This part closes the top and both sides of a benchtop oven and must lift off for service; 500 are needed a year. It goes down over a painted chassis 452 mm wide, 367 high and 400 deep, which has 2.8 mm screw holes in each side, 13 above its underside and 60 and 340 behind its front face. A flat back panel lies against the rear plane at 400. It is fixed to the chassis's 54 mm high rear sill, and to this part at 205 high, 215 either side of centre, and at 356 high, 150 either side. The front edge also stops the opened door after at least 120°. The door's pin stands 27.4 ahead of the chassis's face and 173.8 left of centre, its outer face swings 6.2 from the pin, and its top is at 318.

The cover has to drop on from above, so it is a plain U of 1.2 mm steel, laser cut and folded, open at front and bottom. Inside it is 453.2 mm wide. That leaves 0.6 mm a side, enough for the paint on both faces.

At the rear, 18 mm flanges turn in from the top and sides to carry the back panel, with 2.8 mm pilot holes at its four upper points. The side flanges start at 55 mm, just above the chassis's sill, and end 1 mm short of the top flange so that the folds do not collide.

The front runs forward as a hood, 38 mm at the top and 24 mm at the foot. At the door's top corner it projects 36 mm, which is 8.8 mm ahead of the pin and 52.9 mm outside it. The door therefore meets the edge at 164°. The side holes are 4.5 mm, which takes up folding error.

CAD program (CadQuery, mm):

```python
"""Cover."""

import cadquery as cq

WIDTH, HEIGHT = 452, 367
DEPTH = 400
SILL = 54
LIP = 18
T, COVER_T, BEND_R = 1.5, 1.2, 1.5
COVER_W = WIDTH + 1.2  # inside: it drops over the coated chassis with play
HOOD_TOP, HOOD_FOOT = 38, 24
CLEAR = {2.5: 2.9, 3: 3.4, 4: 4.5, 5: 5.5}
PILOT = 2.8
SIDE_SCREWS = [(y, 13) for y in (60, DEPTH - 60)]
BACK_SCREWS = [(s * x, z) for x, z in ((150, SILL - 8), (WIDTH / 2 - 11, 205), (150, HEIGHT - 11)) for s in (-1, 1)]


def block(width, length, height, r):
    """A block standing on z = 0 from the hood's front, with its long top edges rounded."""
    return (
        cq.Workplane("XY", origin=(0, -HOOD_TOP, 0))
        .box(width, length, height, centered=(True, False, False))
        .edges("|Y and >Z")
        .fillet(r)
    )


def flange(workplane, ends, corner, length):
    """A bent angle: its outside corner, and where its two legs end."""
    (u0, v0), (u, v) = ends, corner
    r = BEND_R + t
    return (
        workplane.moveTo(u0, v)
        .lineTo(u - r, v)
        .tangentArcPoint((u, v - r), relative=False)
        .lineTo(u, v0)
        .lineTo(u - t, v0)
        .lineTo(u - t, v - r)
        .tangentArcPoint((u - r, v - t), relative=False)
        .lineTo(u0, v - t)
        .close()
        .extrude(length)
    )


t, side, top = COVER_T, COVER_W / 2 - BEND_R - 0.5, HEIGHT - BEND_R
length = HOOD_TOP + DEPTH - t - BEND_R
cover = block(COVER_W + 2 * t, length, HEIGHT + t, BEND_R + t).cut(block(COVER_W, length, HEIGHT, BEND_R))

# the hood's slant
slant = (
    cq.Workplane("YZ")
    .polyline([(-HOOD_TOP, top), (-HOOD_TOP, 0), (-HOOD_FOOT, 0)])
    .close()
    .extrude(WIDTH, both=True)
)
cover = cover.cut(slant)

# Flanges for the back panel
top_flange = flange(
    cq.Workplane("YZ", origin=(-side, 0, 0)),
    (DEPTH - LIP, HEIGHT - LIP),
    (DEPTH, HEIGHT + t),
    2 * side,
)
side_flange = flange(
    cq.Workplane("XY", origin=(0, 0, SILL + 1)),
    (WIDTH / 2 - LIP, DEPTH - LIP),
    (COVER_W / 2 + t, DEPTH),
    HEIGHT - LIP - SILL - 2,
)
cover = cover.union(top_flange).union(side_flange).union(side_flange.mirror("YZ"))

side_holes = cq.Workplane("YZ").pushPoints(SIDE_SCREWS).circle(CLEAR[4] / 2).extrude(WIDTH, both=True)
back_holes = (
    cq.Workplane("XZ", origin=(0, DEPTH, 0))
    .pushPoints(BACK_SCREWS)
    .circle(PILOT / 2)
    .extrude(T, both=True)
)

result = cover.cut(side_holes).cut(back_holes)
```
